This link joins the shoulder and the elbow of a six-axis robot whose forearm and 6 kg load hang back over the shoulder's middle. Two reducers face it from the same side with their outputs in one plane and their axes 600 mm apart: the shoulder's is 140 mm across with ten M12 threads on a 104 mm circle, the elbow's 105 mm with ten M8 on 78 mm, each with an 8 mm dowel on its screw circle, and the fixed housings round them end 6 mm short of that plane. The heads of the screws into each output bear on a hard steel ring 5 mm thick, 129 mm across at the shoulder and 95 mm at the elbow. It takes 1,200 N m at the shoulder and 410 N m at the elbow at their peaks, carries end-stop pins of 20 mm at 140 mm above the shoulder's axis and 50 mm either side, and one of 12 mm at 497 mm up, leads a cable harness along its outer side, and must be light; 1,500 a year.

Weight here is lifted by the shoulder motor, so I cast the arm in A356 and put the metal at its edges. It is 65 mm thick and narrows from about 220 mm at the shoulder to 122 mm at the waist. Pockets from both faces leave crossed ribs and a 10 mm web. At the waist the two edge beams alone have a section modulus of about 90,000 mm³, so 1,200 N m gives 13 MPa.

Sand casting suits the deep pockets, which all draw to one side or the other. Stock is left on the joint face, which is then milled.

Each reducer sits 3 mm deep in a bored seat that centres it, and a slot takes the dowel, which only sets the angle. The face then clears the fixed housings by 3 mm. Behind the seats the hubs are 22 mm thick and open to the back, so the screws go in from outside. The steel rings lie in bored seats there, because the heads alone would sink into the aluminium. The 20 mm stop pins stand 56 mm deep, because soft aluminium has to take their blow over a long hole.

CAD program (FreeCAD, mm):

```python
"""Lower arm. The shoulder's axis is x = z = 0, z runs up to the elbow, the reducers' outputs end at y = 93, and +y is the outer side."""

import math
import FreeCAD as App
import Part
from FreeCAD import Vector

ARM_LENGTH = 600
DRAFT = 1.5
STOCK = 2.5  # on the machined faces of castings
LEAD_IN = 0.5
DRIVEN = 0.02  # comes off the hole of a hardened pin
PITCH = {5: 0.8, 6: 1}
CLEARANCE = {8: 9, 12: 13.5}


def sign(way):
    return -1 if way[0] == "-" else 1


def point(way, level, at=(0, 0)):
    a, b = at
    return Vector(level, a, b) if way[-1] == "X" else Vector(a, level, b)


def polar(radius, angle, about=(0, 0)):
    return about[0] + radius * math.cos(math.radians(angle)), about[1] + radius * math.sin(math.radians(angle))


def circle_of(count, diameter, first=0, about=(0, 0)):
    return [polar(diameter / 2, first + 360 * k / count, about) for k in range(count)]


def grid(firsts, seconds):
    return [(a, b) for a in firsts for b in seconds]


def oblong(a0, a1, b0, b1, r):
    """The corner circles of a rounded rectangle."""
    return [(a0 + r, b0 + r, r), (a1 - r, b0 + r, r), (a1 - r, b1 - r, r), (a0 + r, b1 - r, r)]


def mirrored(circles):
    return [(-a, b, r) for a, b, r in reversed(circles)]


def outline(level, circles, inset=0):
    """The belt laid anticlockwise round circles (x, z, radius) at y = level; a negative radius is a hollow curve."""
    circles = [(a, b, r - inset) for a, b, r in circles]
    if len(circles) == 1:
        a, b, r = circles[0]
        return Part.Wire([Part.Circle(Vector(a, level, b), Vector(0, 1, 0), r).toShape()])
    normals = [math.degrees(math.atan2(q[1] - p[1], q[0] - p[0]) - math.acos((p[2] - q[2]) / math.dist(p[:2], q[:2])))
               for p, q in zip(circles, circles[1:] + circles[:1])]

    def rim(circle, angle):
        return point("Y", level, polar(circle[2], angle, circle[:2]))

    edges = []
    for k, here in enumerate(circles):
        came, goes = normals[k - 1], normals[k]
        swept = (goes - came) % 360 - (360 if here[2] < 0 else 0)
        edges.append(Part.Arc(rim(here, came), rim(here, came + swept / 2), rim(here, goes)).toShape())
        edges.append(Part.LineSegment(rim(here, goes), rim(circles[(k + 1) % len(circles)], goes)).toShape())
    return Part.Wire(edges)


def prism(start, end, circles, draft=0, edge=0, inset=0):
    """An outline drawn out from y = start to end; it narrows by the draft, and edge rounds its far rim."""
    foot = outline(start, circles, inset)
    if draft:
        top = outline(end, circles, inset + abs(end - start) * math.tan(math.radians(draft)))
        solid = Part.makeLoft([foot, top], True, True)
    else:
        solid = Part.Face(foot).extrude(Vector(0, end - start, 0))
    if edge:
        solid = solid.makeFillet(edge, [e for e in solid.Edges if abs(e.CenterOfMass.y - end) < 0.001])
    return solid


def revolved(way, level, points, section):
    """Turns a section of (r, z) corners about z, and sets it at the points with its z along way."""
    corners = [Vector(r, 0, z) for r, z in dict.fromkeys(section)]
    solid = Part.Face(Part.makePolygon(corners + corners[:1])).revolve(Vector(0, 0, 0), Vector(0, 0, 1), 360)
    turn = App.Rotation(Vector(0, 0, 1), point(way, sign(way)))
    return [solid.transformed(App.Placement(point(way, level, at), turn).toMatrix()) for at in points]


def holes(way, level, points, d, depth, kind="drill", through=False, sink=(), cone=0.36):
    """Like holes that go in against way. kind: drill, ream or tap. sink: a counterbore (diameter, height) over the level.
    cone: of the drill's point, in radii."""
    drill, drilled = d, depth
    if kind == "tap":
        drill, drilled = round(d - PITCH[d] + 0.01, 1), depth + 2 * PITCH[d]
    elif kind == "ream":
        drill, drilled = round(d - (0.2 if d <= 13 else 0.5), 1), depth + 1
    r, core = d / 2, drill / 2
    top = [(0, sink[1]), (sink[0] / 2, sink[1]), (sink[0] / 2, 0)] if sink else [(0, 0)]
    tip = [(0, -depth)] if through else [(core, -depth), (core, -drilled), (0, -drilled - cone * core)]
    return revolved(way, level, points, top + [(r, 0), (r, -depth)] + tip)


def seat(way, level, at, d, floor, lead_in=LEAD_IN):
    """A bore down to floor with a lead-in."""
    r, depth = d / 2, abs(floor - level)
    return revolved(way, level, [at], [(0, 0), (r + lead_in, 0), (r, -lead_in), (r, -depth), (0, -depth)])


def mark(way, level, at, d=3, cone=0.6):
    """A zero mark. Two of them face each other across a joint when its axis is at zero, and take the points of the mastering gauge."""
    return holes(way, level + sign(way) / 2, [at], d, 2.5, cone=cone)


def tapped(level, points, d, length, grip, sink=()):
    """The threads in a face at y = level for screws that look along +y; grip is what they clamp."""
    return holes("+Y", level, points, d, length - grip + 2 * PITCH[d], "tap", sink=sink)


def dowel_slot(bolt_circle, count, centre):
    """In the link on a reducer's output: the pilot centres it, and the dowel clocks it. It is long toward the centre."""
    angle = 180 / count
    ends = [(*polar(bolt_circle / 2 + side, angle, centre), (OUTPUT_DOWEL[0] + 0.02) / 2) for side in (-0.5, 0.5)]
    return prism(OUTPUT_Y, OUTPUT_Y + OUTPUT_DOWEL[1] / 2 + 1, ends)


ARM_FACE, ARM_BACK, ARM_HUB = 90, 155, 115  # y of the ribbed face, the back and the seat of the steel rings under the hub screws
OUTPUT_Y = 93
OUTPUT_DOWEL = (8, 20)
OUTPUT_BOLTS = 10
J2_REDUCER = (140, 104, 12)  # output, its bolt circle and its screws
J3_REDUCER = (105, 78, 8)
J2_BUFFERS, J3_BUFFER, J2_SLEEVE, J3_SLEEVE = ((-50, 140), (50, 140)), (0, 497), (30, 24), (22, 18)
J2_STOP_PIN = (20, 80)
J3_STOP_PIN = (12, 50)
ARM_SIDE = [(560, 335, -498), (211, 452, -150)]
ARM_OUTLINE = [(0, 0, 110), *ARM_SIDE, (0, ARM_LENGTH, 89), *mirrored(ARM_SIDE)]
J3_AT, ARM_PARTING = (0, ARM_LENGTH), ARM_BACK - 9
ARM_POCKETS = [([(0, 384, 7), (33, 476, 7), (-33, 476, 7)], 14), ([(-36, 219, 7), (36, 219, 7), (0, 315, 7)], 14), (oblong(-23, 23, 120, 203, 7), 14)]
ARM_SIDE_POCKETS = [([(47, 258, 8), (45, 440, 8), (17, 352, 8)], 12), ([(47, 258, 7), (45, 440, 7)], 42),
                    ([(38, 174, 7), (58, 174, 7), (52, 196, 7), (38, 196, 7)], 52), ([(43, 115, 6), (85, 80, 6), (72, 118, 6)], 45),
                    ([(27, 505, 6), (52, 497, 6), (58, 517, 6)], 36)]
ARM_BACK_POCKETS = [oblong(-24, 24, 95, 200, 10), oblong(-27, 27, 235, 425, 10), oblong(-44, 44, 458, 482, 10)]
ARM_BACK_DEPTH, ARM_CLIPS_Z = 41, (218, 442)
GUARD_Z = (228, 432)
GUARD_SHEET = 1.5
EARTH_RING = 0.8
CONDUIT_D = 19
ARM_HUBS = (((0, 0), J2_REDUCER), (J3_AT, J3_REDUCER))

ARM_FRONT = [*(seat("-Y", ARM_FACE, at, output, OUTPUT_Y) for at, (output, _, _) in ARM_HUBS),
             *(holes("-Y", ARM_FACE, points, d - DRIVEN, length - sleeve[1], "ream")
               for points, (d, length), sleeve in ((J2_BUFFERS, J2_STOP_PIN, J2_SLEEVE), ((J3_BUFFER,), J3_STOP_PIN, J3_SLEEVE)))]
ARM_SLOTS = [dowel_slot(bolt_circle, OUTPUT_BOLTS, at) for at, (_, bolt_circle, _) in ARM_HUBS]
ARM_MARKS = [mark("+X", ARM_OUTLINE[0][2], (ARM_FACE + 8, 0)), mark("-X", -ARM_OUTLINE[3][2], (ARM_FACE + 8, ARM_LENGTH))]
ARM_NIPPLES = holes("+Y", ARM_HUB, ((0, 0), J3_AT), 6, ARM_HUB - OUTPUT_Y, "tap", True)
GUARD_HOLES = tapped(ARM_BACK, grid((-37, 37), (GUARD_Z[0] + 32, GUARD_Z[1] - 32)), 5, 10, GUARD_SHEET)
ARM_CLIP_HOLES = tapped(ARM_BACK, [(CONDUIT_D / 2 + 8, z) for z in ARM_CLIPS_Z], 5, 10, 2)
# under the sheet guard that covers the harness; spot-faced, kept bare, and sealed with contact grease
ARM_EARTH_SEAT = tapped(ARM_BACK - ARM_BACK_DEPTH - 1, [(0, 350)], 5, 10, EARTH_RING, sink=(12, 1))
ARM_REAR = [*(seat("+Y", ARM_HUB + STOCK, at, output - 8, ARM_HUB, lead_in=0) for at, (output, _, _) in ARM_HUBS),
            *(holes("+Y", ARM_HUB, circle_of(OUTPUT_BOLTS, bolt_circle, about=at), CLEARANCE[d], ARM_HUB - OUTPUT_Y, through=True)
              for at, (_, bolt_circle, d) in ARM_HUBS),
            ARM_NIPPLES, GUARD_HOLES, ARM_CLIP_HOLES]


def lower_arm_skin():
    face = ARM_FACE - STOCK
    skin = prism(ARM_PARTING, face, ARM_OUTLINE, DRAFT, 6, -1)
    skin = skin.fuse(prism(ARM_PARTING, ARM_BACK, ARM_OUTLINE, DRAFT, 6, -1)).removeSplitter()
    for corners, depth in ARM_POCKETS + ARM_SIDE_POCKETS + [(mirrored(corners), depth) for corners, depth in ARM_SIDE_POCKETS]:
        skin = skin.cut(prism(face, ARM_FACE + depth, corners, 2, 3))
    return skin


def lower_arm_room():
    room = [prism(ARM_BACK + 1, ARM_BACK - ARM_BACK_DEPTH, corners, 2, 4) for corners in ARM_BACK_POCKETS]
    for at, (output, _, _) in ARM_HUBS:
        room.append(prism(ARM_BACK + 1, ARM_HUB + STOCK, [(*at, output / 2 + 20)], 12, 8))
    return room


arm = lower_arm_skin().cut(lower_arm_room())
arm = arm.cut(Part.makeBox(400, 20, 1000, Vector(-200, ARM_FACE - 20, -200)))
arm = arm.cut(ARM_SLOTS)
for feature in [*ARM_FRONT, *ARM_REAR, ARM_EARTH_SEAT, *ARM_MARKS]:
    arm = arm.cut(feature)

result = arm
Part.show(result)
```
